A mower deck hangs on front and rear cranks that must turn together, or the cut goes out of level. Your part links one front crank to the rear crank on the same side.

Take the front pin as datum. The rear pin is parallel to it, 300 behind at the same height. Each pin carries a fixed bronze sleeve, 9.92 outside, with 6 mm between the faces that hold your part sideways. The cranks swing through 53 degrees, slowly, a few times an hour.

If one rear corner of the deck jams, both lift actuators can push or pull through your part: 3,000 N either way. Grass, dust and water are everywhere, and nobody will grease it. Quantity: 800 a year.

Compression decides the section, since a thin link buckles before it tears. A flat bar 24 × 5 in S235 has a second moment of 250 mm⁴ the weak way. Over 300 mm it buckles at π² × 210,000 × 250 / 300² = 5,760 N, nearly twice the load.

Beside a 10 mm eye, 14 × 5 mm remain, so the pull gives 43 MPa. Thickness 5 leaves 0.5 play on each side between the holding faces.

The outline is laser cut with round ends about each eye. A laser edge is too rough and tapered to turn on bronze, so the eyes are cut undersize and reamed to 10 in one jig. The jig also sets the 300 centres, on which the level of the deck depends. The 0.08 clearance on the sleeve needs no grease. Powder coat protects the rest.

The part in CadQuery (millimetres):

```python
"""Tie bar."""

import cadquery as cq

PIVOT_Y = (-305, -5)
TIE_W, TIE_T, PIN_SLEEVE_D = 24, 5, 10

TIE_LENGTH = PIVOT_Y[1] - PIVOT_Y[0]
TIE_ENDS = [(0, 0), (TIE_LENGTH, 0)]

result = (
    cq.Workplane("YZ")
    .center(TIE_LENGTH / 2, 0)
    .slot2D(TIE_LENGTH + TIE_W, TIE_W)
    .center(-TIE_LENGTH / 2, 0)
    .pushPoints(TIE_ENDS)
    .circle(PIN_SLEEVE_D / 2)
    .extrude(TIE_T)
)
```
